- Carries two fans behind a chiller's condenser and makes them draw their air through its fins.
- Datum: the centre of the fins' rear face, which is 256 mm high.
- The condenser's two end plates close the sides. They reach 129 mm above and below the datum. Their rear flanges lie 22 mm behind it, from 65 to 82 mm out on each side, with M4 threads 75.5 mm out and 90 mm up and down.
- Fans: 120 mm square, 38 mm deep, 115.6 mm bore, holes on a 105 mm square. Their centres lie 62 mm above and below the datum. Both weigh 0.6 kg together.
- For service it slides out to the left with both fans, while the condenser stays.
- Room: 156 mm below the datum, 146 mm above. On the way out to the left, the upturned edge of the chiller's base leaves 138 mm below.
- Indoor air, slightly warm.
- 600 a year.

The end plates already close the sides of the 22 mm space between fins and fans. What stays open is its top and bottom, where the fans would pull in cabinet air that has cooled nothing. One folded sheet closes both: a flat plate with a lip above and below, each ending 0.5 mm behind the plane of the fins' rear face.

The lips pass the end plates' edges with 1 mm to spare, so the whole unit can slide sideways. The eight 4 mm fan holes take flush clinch studs for the same reason: a screw head on the front would catch on the flanges.

The openings match the fans' 115.6 mm bore, so no edge stands in the stream. They leave 8.4 mm of sheet between them. The plate is 164 mm wide to cover both flanges, with four 4.8 mm screw holes.

The fans weigh only 6 N, so 1 mm galvanised steel, laser-cut and folded, carries them.

The model, in CadQuery:

```python
"""Fan shroud. Its lips pass over the end plates and its studs are flush, so it slides out to the left with both fans.

The origin is on the floor under the middle of the chiller's front face, with y to the rear and z up.
The brief's datum, the centre of the fins' rear face, lies at (0, 82, 168.25).
"""

import cadquery as cq

SKIN = 1  # sheet thickness
SEAM = 0.5
CLEAR = {3: 3.6, 4: 4.8}  # ISO 273 coarse, for holes across bends
TUBE_PITCH = 25
TUBES = 20
LOW_TUBE = 49.5
FIN = (44, 256)
CORE_HALF, CORE_Y, CORE_Z = 65, 60, LOW_TUBE + (TUBES - 1) * TUBE_PITCH / 4
SHROUD_Y = 104
SHROUD_HALF = 82
FAN_PITCH = 105
FAN_BORE = 115.6
FAN_Z = (CORE_Z - 62, CORE_Z + 62)
SIDES = (-1, 1)

FAN_AT = [(0, z - CORE_Z) for z in FAN_Z]
FAN_FIX = [(x + i * FAN_PITCH / 2, z + j * FAN_PITCH / 2) for x, z in FAN_AT for i in SIDES for j in SIDES]
SHROUD_FIX = [(s * 75.5, dz) for s in SIDES for dz in (-90, 90)]


def folded(lip, back, low, high, t, width):
    """Channel of thickness t folded inside these limits, open to the front and centred on x = 0."""
    r = 2 * t
    return (
        cq.Workplane("YZ")
        .moveTo(lip, low)
        .lineTo(back - r, low)
        .tangentArcPoint((back, low + r), relative=False)
        .lineTo(back, high - r)
        .tangentArcPoint((back - r, high), relative=False)
        .lineTo(lip, high)
        .lineTo(lip, high - t)
        .lineTo(back - r, high - t)
        .tangentArcPoint((back - t, high - r), relative=False)
        .lineTo(back - t, low + r)
        .tangentArcPoint((back - r, low + t), relative=False)
        .lineTo(lip, low + t)
        .close()
        .extrude(width / 2, both=True)
    )


back, lip, low, high = SHROUD_Y + SKIN, CORE_Y + FIN[0] / 2 + SEAM, CORE_Z - FIN[1] / 2 - 3, CORE_Z + FIN[1] / 2 + 3

result = (
    cq.Workplane("XZ", origin=(0, back, CORE_Z))
    .rect(2 * SHROUD_HALF, high - low - 4 * SKIN)
    .extrude(SKIN)
    .union(folded(lip, back, low, high, SKIN, 2 * (CORE_HALF - SEAM)))
    .pushPoints(FAN_AT)
    .circle(FAN_BORE / 2)
    .cutBlind(4)
    .pushPoints(FAN_FIX)
    .circle(4 / 2)
    .cutBlind(4)
    .pushPoints(SHROUD_FIX)
    .circle(CLEAR[4] / 2)
    .cutBlind(4)
)
```
